- Fixes the turning head of a pan and tilt mount to its pan shaft. One screw, reached from the side, must release the head.
- Datum: the pan axis, with z = 0 at the top of the pan bearing.
- Shaft: 6.34 mm, up to z = 8.6.
- Bearing: the turning inner ring is 8.3 mm across; the fixed outer ring, flange 13.9 mm, is flush with it. The head's 12 N must go into the inner ring alone.
- Fixed base plate: top at z = -1.14, under the hub's whole sweep. The hub and its screw must turn clear of it.
- Head's floor plate: underside at z = 7.4, a 12.7 mm centre hole, and four holes for 6-32 screws on a 19.56 mm circle at 45° to x. The screws reach down to z = 1.05.
- The head's side plates hang down to z = 4.7 outside y = ±15.9; the tool for that one screw has to pass below them.
- Torque 1.19 N m without slip; tipping 6.2 N m in a shove.
- Yearly need: 1,000.

A slit clamp holds by friction and comes off with one screw. The hub is milled from 6061-T6 flat bar: a 25.4 mm disc, 7.4 mm thick, with an ear to x = -16.2. A 0.8 mm slit runs from the bore through the ear, and a 6-32 socket screw closes it. At 1.2 N m on the screw I estimate 4 N m of grip, to be tested.

The screw lies at z = 2.8, below the ear's middle. The key measures 3.2 mm over its corners, so it passes 0.3 mm under the side plates.

The underside is cut back 0.4 mm between 8.2 and 14.8 mm diameter. That clears the outer ring and leaves a narrow land on the inner one.

On top, a 12.65 mm pilot, 2 mm high, centres the floor plate. Four 6-32 threads go right through and hold it.

CAD program (FreeCAD, mm):

```python
"""Clamping hub."""

import math
import FreeCAD as App
import Part
from FreeCAD import Vector

LEAD_IN = 0.3  # chamfer on the bore and the pilot; the ear's corners are rounded to twice this
NO6 = 3.505
NO6_CLEAR = 3.7
BEARING_BORE = 6.35
HUB_CIRCLE = 19.56
PILOT_D = 12.65
HUB_D, HUB_T, HUB_PILOT_H = 25.4, 7.4, 2
RELIEF_IN, RELIEF_OUT, RELIEF_DEPTH = 8.2, 14.8, 0.4  # so that the hub bears on the inner ring only
EAR_END, EAR_W, EAR_BLEND = -16.2, 9.5, 2.5
SLIT, CLAMP_SEAT_D = 0.8, 6.35
CLAMP_X, CLAMP_Z = -13, 2.8  # 0.9 under the ear's middle, so that the user's 7/64 inch key passes 0.3 under the side plate


def turned(x, y, angle):
    """A point turned about the origin by an angle in degrees."""
    c, s = math.cos(math.radians(angle)), math.sin(math.radians(angle))
    return (x * c - y * s, x * s + y * c)


def four_on(circle):
    return [turned(circle / 2, 0, 45 + 90 * k) for k in range(4)]


HUB_HOLES = four_on(HUB_CIRCLE)


def uprights(shape, x_min, x_max):
    """The upright edges of the ear between two x positions."""
    return [e for e in shape.Edges
            if e.BoundBox.ZLength > HUB_T / 2 and x_min < e.CenterOfMass.x < x_max]


# Half section as (radius, z), drawn on the ear's side so that the seams fall in the ear and the slit
top = HUB_T + HUB_PILOT_H
section = [
    (BEARING_BORE / 2 + LEAD_IN, 0),
    (BEARING_BORE / 2, LEAD_IN),
    (BEARING_BORE / 2, top),
    (PILOT_D / 2 - LEAD_IN, top),
    (PILOT_D / 2, top - LEAD_IN),
    (PILOT_D / 2, HUB_T),
    (HUB_D / 2, HUB_T),
    (HUB_D / 2, 0),
    (RELIEF_OUT / 2, 0),
    (RELIEF_OUT / 2, RELIEF_DEPTH),
    (RELIEF_IN / 2, RELIEF_DEPTH),
    (RELIEF_IN / 2, 0),
]
points = [Vector(-r, 0, z) for r, z in section]
profile = Part.Face(Part.makePolygon(points + points[:1]))
hub = profile.revolve(Vector(0, 0, 0), Vector(0, 0, 1), 360)

# The ear ends inside the rim, clear of the relief
ear = Part.makeBox(-EAR_END - HUB_CIRCLE / 2, EAR_W, HUB_T, Vector(EAR_END, -EAR_W / 2, 0))
hub = hub.fuse(ear).removeSplitter()
hub = hub.makeFillet(EAR_BLEND, uprights(hub, -HUB_D / 2, -HUB_CIRCLE / 2))
hub = hub.makeFillet(2 * LEAD_IN, uprights(hub, EAR_END - LEAD_IN, EAR_END + LEAD_IN))

for x, y in HUB_HOLES:
    hub = hub.cut(Part.makeCylinder(NO6 / 2, HUB_T + 2, Vector(x, y, -1)))

# Clamp screw: thread on the +y side, clearance and head seat on the -y side
clamp = Vector(CLAMP_X, 0, CLAMP_Z)
hub = hub.cut(Part.makeCylinder(NO6 / 2, HUB_D / 2, clamp, Vector(0, 1, 0)))
hub = hub.cut(Part.makeCylinder(NO6_CLEAR / 2, HUB_D, clamp, Vector(0, -1, 0)))
seat = Vector(CLAMP_X, -EAR_W / 2, CLAMP_Z)
hub = hub.cut(Part.makeCylinder(CLAMP_SEAT_D / 2, HUB_D, seat, Vector(0, -1, 0)))

hub = hub.cut(Part.makeBox(HUB_D, SLIT, 2 * HUB_D, Vector(-HUB_D, -SLIT / 2, -HUB_D)))

result = hub.removeSplitter()
Part.show(result)
```
